This plate carries a 59 kg robot, 70 mm above wet floors, inside a cover of 264 mm radius; 300 a year. From its centre, front at −y, it takes six M5 castors (40 mm squares along x, radius 198, at 0, ±52, ±128 and 180°), M6 pillars at (±112, −166), (±118, 36) and (±118, 104), M5 guide rods at (±148.5, ±50), battery fittings (M5) at (±90, −144 and 96) and (±111, 60 and 80), M4 cover standoffs at radius 231 (±20, ±62, ±118, ±160°), M4 brackets at radii 221 and 233 (±41, ±139°) and (±34, 218), M4 electrics at (±100, 141 and 189), (−94, −30, 38 and 86, −198), an M3 board at (±63, 139 and 201), and a lead at (52, 212). Tyres 170 x 44 mm at x = ±200, with 30 mm wide axle mounts reaching in to ±127 and cables beyond, pass through it, and one castor may bear 580 N.

Nearly everything screws into this plate, so it has to hold threads without nuts. I take 4.76 mm mild steel: an M5 thread gets almost six turns, and the countersunk M6 pillar screws, with heads 3.72 mm deep, sit flush underneath.

It is laser-cut as a disc of 240 mm radius, then tapped in a jig. The wheel openings start at x = 175, 3 mm inside the tyre, and are 184 mm long. A narrower well runs in to x = 122 for the axle, with a notch to 108 for its cable.

Six windows of 76 x 82 mm under the battery save about 1.4 kg and leave ribs 10 and 12 mm wide. Powder coat protects the steel from wet floors.

The model, in build123d:

```python
"""Chassis plate."""

import math
from build123d import *

BAND_SCREW_BEARINGS = (319, 41, 139, 221)
CLEAR = {3: 3.4, 4: 4.5, 5: 5.5, 6: 6.6, 8: 9}
SUNK_HEAD = {3: (6.72, 1.86, 2), 4: (8.96, 2.48, 2.5), 5: (11.2, 3.1, 3), 6: (13.44, 3.72, 4)}  # ISO 10642
CHASSIS_R, CHASSIS_Z, CHASSIS_T = 240, 70, 4.76
WHEEL_WELL = (175, 92)  # from this x outward, half length
CARRIER_X = 148.5
CARRIER_WELL = (122, 22)  # from this x outward, half length
AXLE_LEAD_NOTCH = (108, 22)  # from this x outward, width
ROD_Y = 50
CASTOR_R, CASTOR_BEARINGS = 198, (0, 52, 128, 180, 232, 308)  # as far out as they swivel inside the lower cover, which is narrower than the one round this plate
CASTOR_HOLES = 20
SKIRT_SCREW_R, SKIRT_SCREW_BEARINGS = 231, [20, 62, 118, 160, 200, 242, 298, 340]
PILLARS = [(side * x, y) for side in (-1, 1) for x, y in ((112, -166), (118, 36), (118, 104))]
BATTERY_Y = -24
TRAY_HOLES = (90, 120)
STRAP_Y = 70
STRAP_HOLES = (111, 10)
GUARD_AT = (62, -198)
GUARD_HOLES = 24
CONTACTORS, CONTACTOR_HOLES, FUSE_AT, FUSE_HOLES = [(-100, 165), (100, 165)], 24, (-62, -198), 32
COWL_BRACKET_HOLES = (221, 233)
PORT_BRACKET_HOLES = (34, 218)
POWER_BOARD_Y = 170
POWER_BOARD_HOLES = (63, 31)
GLOW_LEAD_HOLE, CHASSIS_GROMMET_D = (52, 212), 12


def sind(angle):
    return math.sin(math.radians(angle))


def cosd(angle):
    return math.cos(math.radians(angle))


def tand(angle):
    return math.tan(math.radians(angle))


def at(bearing, radius=0, z=0, across=0):
    """A place round the robot's axis; its own -y points outward."""
    return Rot(0, 0, bearing) * Pos(across, -radius, z)


def xy(bearing, radius, across=0):
    spot = at(bearing, radius, 0, across).position
    return (spot.X, spot.Y)


def corners(xs, ys):
    return [(i * xs, j * ys) for i in (-1, 1) for j in (-1, 1)]


DOWN = Rot(180, 0, 0)
DOWN_FROM = (Align.CENTER, Align.CENTER, Align.MAX)


def outline(points, plane=Plane.XY):
    """A face inside the corners (u, v) or (u, v, radius)."""
    spots, ends = [Vector(p[0], p[1]) for p in points], []
    for k, spot in enumerate(spots):
        radius = points[k][2] if len(points[k]) > 2 else 0
        back, on = (spots[k - 1] - spot).normalized(), (spots[(k + 1) % len(spots)] - spot).normalized()
        half = back.get_angle(on) / 2
        reach = radius / tand(half) if radius else 0
        crest = spot + (back + on).normalized() * (radius / sind(half) - radius) if radius else None
        ends.append((spot + back * reach, crest, spot + on * reach))
    edges = []
    for (first, crest, last), following in zip(ends, ends[1:] + ends[:1]):
        if crest is not None:
            edges.append(Edge.make_three_point_arc(first, crest, last))
        if (following[0] - last).length > 1e-6:
            edges.append(Edge.make_line(last, following[0]))
    face = Face(Wire(edges))
    return plane * (face if face.normal_at().Z > 0 else -face)


def bore(d, depth):
    """A plain hole down from each active location."""
    Cylinder(d / 2, depth, align=DOWN_FROM, mode=Mode.SUBTRACT)


def countersunk(d, depth):
    """Takes an ISO 10642 head flush."""
    bore(CLEAR[d], depth)
    Cone(d / 2, SUNK_HEAD[d][0] / 2, SUNK_HEAD[d][1], align=DOWN_FROM, mode=Mode.SUBTRACT)


def cut_circles(d, spots):
    with Locations(*spots):
        Circle(d / 2, mode=Mode.SUBTRACT)


def flat(place):
    return (place.position.X, place.position.Y)


def pair(x, *rest):
    return [(-x, *rest), (x, *rest)]


SIDES = (1, -1)
CASTORS = [Pos(*xy(b, CASTOR_R), CHASSIS_Z) * Rot(0, 0, 180 * (cosd(b) < 0)) for b in CASTOR_BEARINGS]  # swivelled inward, where they steady it least
CASTOR_SCREWS = [flat(castor * Pos(spot)) for castor in CASTORS for spot in corners(CASTOR_HOLES, CASTOR_HOLES)]
FUSE_SCREWS, GUARD_SCREWS = ([(x + s * holes, y) for s in SIDES] for (x, y), holes in ((FUSE_AT, FUSE_HOLES), (GUARD_AT, GUARD_HOLES)))
TRAY_SCREWS, STRAP_SCREWS = ([(x, middle + y) for x, y in corners(*holes)] for middle, holes in ((BATTERY_Y, TRAY_HOLES), (STRAP_Y, STRAP_HOLES)))
COWL_BRACKET_SCREWS = [xy(b, r) for b in BAND_SCREW_BEARINGS for r in COWL_BRACKET_HOLES]
RODS = [(s * CARRIER_X, y) for s in SIDES for y in (-ROD_Y, ROD_Y)]
SKIRT_SCREWS = [xy(b, SKIRT_SCREW_R) for b in SKIRT_SCREW_BEARINGS]

with BuildPart() as plate:
    with BuildSketch():
        Circle(CHASSIS_R)
        for s in SIDES:
            (x, half), (well, side) = WHEEL_WELL, CARRIER_WELL
            add(outline([(s * u, v, r) for u, v, r in ((260, -half, 0), (x, -half, 4), (x, -side, 4), (well, -side, 6), (well, side, 6), (x, side, 4), (x, half, 4), (260, half, 0))]), mode=Mode.SUBTRACT)
            with Locations((s * well, 0)):
                SlotOverall(2 * (well - AXLE_LEAD_NOTCH[0]), AXLE_LEAD_NOTCH[1], mode=Mode.SUBTRACT)
        with Locations((0, -16)):
            with GridLocations(88, 92, 2, 3):
                RectangleRounded(76, 82, 12, mode=Mode.SUBTRACT)
        cut_circles(CHASSIS_GROMMET_D, [GLOW_LEAD_HOLE])
        cut_circles(CLEAR[5], RODS)
        cut_circles(5, CASTOR_SCREWS + TRAY_SCREWS + STRAP_SCREWS)
        cut_circles(4, SKIRT_SCREWS + GUARD_SCREWS + FUSE_SCREWS + COWL_BRACKET_SCREWS + pair(*PORT_BRACKET_HOLES) + [(x, y + s * CONTACTOR_HOLES) for x, y in CONTACTORS for s in SIDES])
        cut_circles(3, [(x, POWER_BOARD_Y + y) for x, y in corners(*POWER_BOARD_HOLES)])
    extrude(amount=CHASSIS_T)
    with Locations([Pos(spot) * DOWN for spot in PILLARS]):
        countersunk(6, CHASSIS_T)

result = plate.part
```
